On a small survey catamaran, the front arch rocks on a ball carried by a pin, and this part ties that pin to the 2 mm front wall of the electronics box. From the pin's axis, the wall is flat for 165 mm to each side, 68 mm down and 97 mm up, and has M6 nuts at 60 mm sideways and 45 mm up and down. The pin has a 16 mm seat, a 26 mm shoulder in front and a nut behind; its ball lies 82 mm ahead of the wall and carries 300 N vertically, or 800 N against a stop. Two round stops, 22 mm across and each held by an M8 screw, stand 75 mm to either side and 69.5 mm above the axis, and each may take 950 N about 57 mm ahead of the wall. Salt spray; 20 a year.

The thin wall cannot hold a cantilevered pin, so a stiff plate has to spread the load to the four nuts. The ball gives 300 N × 82 mm = 25 N·m. Over bolts 90 mm apart in height, that is about 137 N for each bolt of a pair. Against a stop the ball's 800 N × 82 mm = 66 N·m makes it about 364 N. The stop itself pushes the other way and takes part of this back, but I don't count on that. A stop's 950 N × 75 mm adds about 240 N across each bolt.

I cut the plate from 12 mm 6061-T6 by laser and tumble it. The thickness gives the stops M8 threads 12 mm long, and gives the pin a long seat. That seat is reamed to 16 mm, because a laser-cut bore is not true enough to hold the pin square.

The outline is 190 mm wide at the top, where it must reach round the stops, and narrows to 150 mm at the bottom, where only the M6 bolts need metal. It runs from 62 mm below the axis to 90 mm above, inside the flat of the wall.

The model, in build123d:

```python
"""Nose plate. About the pin's axis, on the plate's front face: x runs sideways, y up, and z back to the wall."""

import math
from build123d import *

CLEAR = {3: 3.4, 4: 4.5, 5: 5.5, 6: 6.6, 8: 9.0, 12: 12.2, 16: 16.3}
GE16 = (16, 32, 21, 15, 28.6)
ARCH_GAP = 44
ARCH_ROLL = 15
ARCH_LEAN = 7
ARCH_TOP = 34
NOSE_PLATE, NOSE_PLATE_T, NOSE_BOLTS = (190, -62, 90), 12, [(s * 60, z) for s in (-1, 1) for z in (-45, 45)]
STOP_D = 22
STOP_Y = 75
STOP_Z = round((ARCH_TOP + STOP_D / 2 + STOP_Y * math.sin(math.radians(ARCH_ROLL)) + ARCH_GAP / 2 * math.sin(math.radians(ARCH_LEAN))) / math.cos(math.radians(ARCH_ROLL)), 1)
UP = Vector(0, 0, 1)
SIDES = (-1, 1)
CUT = Mode.SUBTRACT


def sin(degrees):
    return math.sin(math.radians(degrees))


def cos(degrees):
    return math.cos(math.radians(degrees))


def side(s):
    return Vector(0, s, 0)


def toward(point, way):
    """A place at the point whose z axis lies along way."""
    way = Vector(way)
    return Plane(point, x_dir=(1, 0, 0) if abs(way.X) < 1e-9 else side(1).cross(way), z_dir=way).location


def outline(points):
    """A face through (x, y) corners; a third number rounds that corner."""
    spots, edges, ends = [Vector(p[0], p[1]) for p in points], [], []
    for k, p in enumerate(spots):
        r = points[k][2] if len(points[k]) > 2 else 0
        back, on = (spots[k - 1] - p).normalized(), (spots[(k + 1) % len(spots)] - p).normalized()
        half = back.get_angle(on) / 2
        run = r * cos(half) / sin(half)
        ends.append((p + back * run, p + (back + on).normalized() * (r / sin(half) - r) if r else None, p + on * run))
    for (a, middle, b), (c, _, _) in zip(ends, ends[1:] + ends[:1]):
        edges += [Edge.make_three_point_arc(a, middle, b)] if middle is not None else []
        edges += [Edge.make_line(b, c)] if (c - b).length > 1e-6 else []
    face = Face(Wire(edges))
    return face if face.normal_at().Z > 0 else -face


def holes(d, points, way, depth, mode=CUT):
    """Holes that enter at the points, on a face that looks along way."""
    with Locations(*[toward(p, way) for p in points]):
        Cylinder(d / 2, depth, align=(Align.CENTER, Align.CENTER, Align.MAX), mode=mode)


w, low, high = NOSE_PLATE
with BuildPart() as plate:
    with BuildSketch():
        add(outline([(-w / 2 + 20, low, 10), (w / 2 - 20, low, 10), (w / 2, high, 10), (-w / 2, high, 10)]))
        Circle(GE16[0] / 2, mode=CUT)
    extrude(amount=NOSE_PLATE_T)
    holes(CLEAR[6], [(y, z, NOSE_PLATE_T) for y, z in NOSE_BOLTS], UP, NOSE_PLATE_T)
    holes(8, [(s * STOP_Y, STOP_Z, NOSE_PLATE_T) for s in SIDES], UP, NOSE_PLATE_T)

result = plate.part
```
